Between a robot's roll motor and its tool shaft runs an intermediate shaft of 15 mm with a 5 mm key. The wheel wanted here takes the first belt and slows the motor's 20-tooth S5M pulley by 3.6. Heights count up from the top face of the 20-tooth pinion that sits below it on the same shaft. The first belt is 15 mm wide and runs from 2 to 17. The second, 20 mm wide, wraps the pinion with its back on a 34 mm circle and its upper edge at -1; it has nothing above to guide it, and its strands run out under the wheel. A ball bearing's inner ring, 19.2 mm outside, rests at 25.5, and its housing begins at 23.5 with a 25 mm hole. Peak torque is 8.7 N m, and the wheel starts and stops constantly. 300 a year.

20 x 3.6 gives 72 teeth, about 114 mm across. I saw the blank from S5M pulley bar, so no teeth have to be cut, and turn the rest.

The wheel can guide the second belt itself. Its underside has a land of 34 mm, flared to 40, and the rest lies 1 mm higher. The belt's edge meets only the land, and its strands stay clear of holes and teeth.

The teeth run from 1 to 20.5, which leaves the first belt room to wander, and 3 mm to the housing. Above, a 23 mm hub narrows to 18 mm for the last millimetre, so it presses only on the bearing's inner ring.

Constant reversals make inertia count. Six 24 mm holes on a 66 mm circle take out about 140 g, and leave 9 mm spokes and a 10 mm rim. The keyway is broached right through. Anodising hardens the teeth against wear.

The model, in build123d:

```python
"""Intermediate pulley."""

import functools
import math
from build123d import *

def polar(r, angle, x=0, y=0):
    return x + r * math.cos(math.radians(angle)), y + r * math.sin(math.radians(angle))


def ring(circle, count, start=0, x=0):
    return [polar(circle / 2, start + 360 * k / count, x) for k in range(count)]


def pairs(*spots):
    return [(x, side * y) for x, y in spots for side in (1, -1)]


LEAD_IN = 0.5
ROLL_DECK = 12
BELT_PITCH = 5
CORD_OFFSET = 0.48
TOOTH_W = 3.25
GROOVE_DEPTH, GROOVE_FLANK, GROOVE_ROOT, GROOVE_TIP = 1.77, 3.31, 0.25, 0.55
WHEEL_TEETH = 72
ROLL_Z = -33.5
ROLL_FACE = 22
IDLER_D = 15
IDLER_LIP = 2
IDLER_KEY = (5, 36)
WHEEL_FACE = 20.5
WHEEL_HOLES = ring(66, 6)
WHEEL_HOLE = 24
SPACER_D = 18
WHEEL_LAND, WHEEL_FLARE, WHEEL_RELIEF = 34, 40, 1  # the second belt's upper flange, which keeps its edge off the wheel's holes and teeth


def pitch_r(teeth):
    return teeth * BELT_PITCH / (2 * math.pi)


WHEEL_Z = ROLL_Z + ROLL_FACE
ON_FLOOR = (Align.CENTER, Align.CENTER, Align.MIN)


def level(z):
    return Plane.XY.offset(z)


def rod(d, z0, z1, spots=((0, 0),), mode=Mode.ADD):
    with Locations(*[(x, y, min(z0, z1)) for x, y in spots]):
        Cylinder(d / 2, abs(z1 - z0), align=ON_FLOOR, mode=mode)


def bore(d, z0, z1, spots=((0, 0),)):
    rod(d, z0, z1, spots, Mode.SUBTRACT)


def mouth(d, z, way=1, spots=((0, 0),), size=LEAD_IN):
    """The lead-in of a bore that opens upward (way 1) or downward (way -1) at z."""
    with Locations(*[(x, y, z - way * size / 2) for x, y in spots]):
        Cone(*(d / 2, d / 2 + size)[::way], size, mode=Mode.SUBTRACT)


def turned(corners, mode=Mode.ADD):
    """A revolved section of corners (radius, z). A third number rounds the corner, or chamfers it if negative."""
    with BuildSketch(Plane.XZ, mode=Mode.PRIVATE) as section:
        with BuildLine():
            Polyline(*[corner[:2] for corner in corners], close=True)
        make_face()
        for r, z, size in (corner for corner in corners if len(corner) > 2):
            (fillet if size > 0 else chamfer)(section.vertices().sort_by_distance((r, z, 0))[0], abs(size))
    revolve(section.sketch, Axis.Z, mode=mode)


def tip_r(teeth):
    return pitch_r(teeth) - CORD_OFFSET


@functools.cache
def toothed_plan(teeth):
    """The section of S5M pulley bar. Each flank of a groove is an arc about the far corner of the belt's tooth, on the pitch line."""
    tip, root = tip_r(teeth), tip_r(teeth) - GROOVE_DEPTH
    with BuildSketch(mode=Mode.PRIVATE) as groove:
        with Locations((root, 0)):
            Rectangle(BELT_PITCH, BELT_PITCH, align=(Align.MIN, Align.CENTER))
        for centre in pairs((pitch_r(teeth), TOOTH_W / 2)):
            with Locations(centre):
                Circle(GROOVE_FLANK, mode=Mode.INTERSECT)
        fillet(groove.vertices().group_by(Axis.X)[0], GROOVE_ROOT)
    with BuildSketch(mode=Mode.PRIVATE) as notched:
        Circle(tip)
        add(groove.sketch, mode=Mode.SUBTRACT)
        fillet(notched.vertices().group_by(Axis.X)[-1], GROOVE_TIP)
    *gap, rim = notched.edges().sort_by(SortBy.LENGTH)
    lip, step = math.degrees(math.asin(abs((rim @ 0).Y) / tip)), 360 / teeth
    land = Edge.make_circle(tip, Plane.XY, lip, step - lip)
    return Face(Wire([edge.rotate(Axis.Z, k * step) for k in range(teeth) for edge in (*gap, land)]))


def toothed(teeth, z0, z1):
    extrude(level(z0) * toothed_plan(teeth), z1 - z0, dir=(0, 0, 1))


def keyway(shaft, key, z0, z1):
    """DIN 6885 keyway in a hub."""
    with Locations((0, 0, z0)):
        Box(shaft / 2 + key / 2 - 0.2, key, z1 - z0, align=(Align.MIN, Align.CENTER, Align.MIN), mode=Mode.SUBTRACT)


WHEEL_L = ROLL_DECK + IDLER_LIP - WHEEL_Z
WHEEL_HUB = [(SPACER_D / 2, WHEEL_L), (SPACER_D / 2, WHEEL_L - 1), (SPACER_D / 2 + 2.5, WHEEL_L - 1), (SPACER_D / 2 + 2.5, WHEEL_FACE)]
WHEEL_FLANGE = [(WHEEL_LAND / 2, 0), (WHEEL_FLARE / 2, WHEEL_RELIEF)]

with BuildPart() as wheel:
    toothed(WHEEL_TEETH, WHEEL_RELIEF, WHEEL_FACE)
    turned([*WHEEL_FLANGE, (0, WHEEL_RELIEF), (0, 0)])
    turned([*WHEEL_HUB, (0, WHEEL_FACE), (0, WHEEL_L)])
    bore(IDLER_D, 0, WHEEL_L)
    mouth(IDLER_D, 0, -1)
    bore(WHEEL_HOLE, 0, WHEEL_FACE, WHEEL_HOLES)
    keyway(IDLER_D, IDLER_KEY[0], 0, WHEEL_L)

result = wheel.part
```
